A 70 mm wide steel weight runs up and down in front of a gym machine's rear upright, and hands must be kept away from it. Take the upright's centre line as datum, with heights measured along it from the top of the base rail: the upright is 90 mm wide and 50 mm deep, and the weight's front face runs 180 mm forward of the datum, up to 1850 mm high. This piece covers the front and one side; a second sheet closes the other side, its 22 mm lip spot-welded behind this one's front. M10 bolts cross the upright on its centre line at 50, 370, 470, 705, 945, 1045, 1280, 1520, 1620, 1770, 1920 and 1965 mm. The upright leans forward 6.5 degrees over the flat rail and has a weld round its foot. It carries no load but the bolts' clamping; 600 a year.

It is only a cover, so 1.5 mm DC01 sheet is enough, laser-cut, folded once, spot-welded to the second sheet and then powder-coated. A full U of this depth and width could not be folded, because the first flank would stand in the way of the second bend. That is why this piece is an L: a 93 mm front and a 220 mm flank.

The flank reaches back over the whole side of the upright and is clamped there by the bolts, through twelve 11 mm holes. Inside, the weight has 10 mm at the side and 13.5 mm in front, or 12 mm at the second sheet's lip. The sheet is 1985 mm high, above the top of the weight's travel.

The lower edge is cut to suit the lean: it follows the rail with about 2 mm to spare back to 40 mm forward of the datum, and steps up only there, to 12 mm, to clear the upright's weld. That clears a 6 mm weld by 3 mm and leaves a gap of 7 to 9 mm in front of the upright, too low for a finger. A step to 28 mm that begins 135 mm from the datum would leave a gap of 13 to 25 mm over the rail, 110 mm long, where fingers can get under the weight. The second sheet is still drawn with that step, and its side keeps the gap until it has the same edge as this one, with its step at 40 mm and up to 12 mm; its designer is asked for it before the sheet is made.

The model, in OpenSCAD:

```openscad
// Shroud.

$fn = 96;

TUBE_W = 90;
TUBE_D = 50;
SHEET = 1.5;
HOLE_M10 = 11;
SHROUD_DEPTH = 220;
SHROUD_R = 2;
SHROUD_TOP = 1985;
SHROUD_FOOT = 24;
SHROUD_FRONT = TUBE_D / 2 - SHROUD_DEPTH;
SHROUD_HALF = TUBE_W / 2 + SHEET;
SHROUD_TOE = [[SHROUD_FRONT + 10, SHROUD_FOOT], [-150, 19], [-40, 6.5], [-40, 12], [TUBE_D / 2, 12]];  // keeps fingers out up to the weld
SHROUD_BOLTS = [50, 705, 1280, 1965];
HORNS = [for (k = [0:2]) 420 + 575 * k];
HORN_BOLTS = [-50, 50];
HORN_HOLES = [for (t = HORNS, up = HORN_BOLTS) t + up];
BEAM_BOLTS = [for (k = [0:2]) HORN_HOLES[len(HORN_HOLES) - 1] + 150 * k];  // the lowest is also the last of HORN_HOLES
LEG_HOLES = concat(SHROUD_BOLTS, HORN_HOLES, BEAM_BOLTS);

start = -SHROUD_HALF;
corner = SHROUD_HALF;
inner = corner - SHEET;
eps = 0.01;

function arc(centre, r, from, to, steps = $fn / 4) = [
    for (i = [0:steps])
        let (a = from + (to - from) * i / steps)
        centre + r * [cos(a), sin(a)]
];

// A folded sheet: its front runs along y = SHROUD_FRONT from x = start to the corner, its flank along +y.
module shroud() {
    bend = [inner - SHROUD_R, SHEET + SHROUD_R];
    translate([0, SHROUD_FRONT, 0])
        linear_extrude(SHROUD_TOP)
            polygon(concat(
                [[start, 0]],
                arc(bend, SHROUD_R + SHEET, -90, 0),
                [[corner, SHROUD_DEPTH], [inner, SHROUD_DEPTH]],
                arc(bend, SHROUD_R, 0, -90),
                [[start, SHEET]]
            ));
}

// the lower edge clears the rail and the weld
module toe() {
    back = SHROUD_TOE[len(SHROUD_TOE) - 1];
    rotate([90, 0, 90])
        linear_extrude(2 * TUBE_W, center = true)
            polygon(concat(
                [[SHROUD_FRONT - eps, -eps], [SHROUD_FRONT - eps, SHROUD_FOOT]],
                SHROUD_TOE,
                [back + [eps, 0], [back[0] + eps, -eps]]
            ));
}

module holes() {
    for (t = LEG_HOLES)
        translate([0, 0, t])
            rotate([0, 90, 0])
                cylinder(d = HOLE_M10, h = TUBE_W);
}

difference() {
    shroud();
    toe();
    holes();
}
```
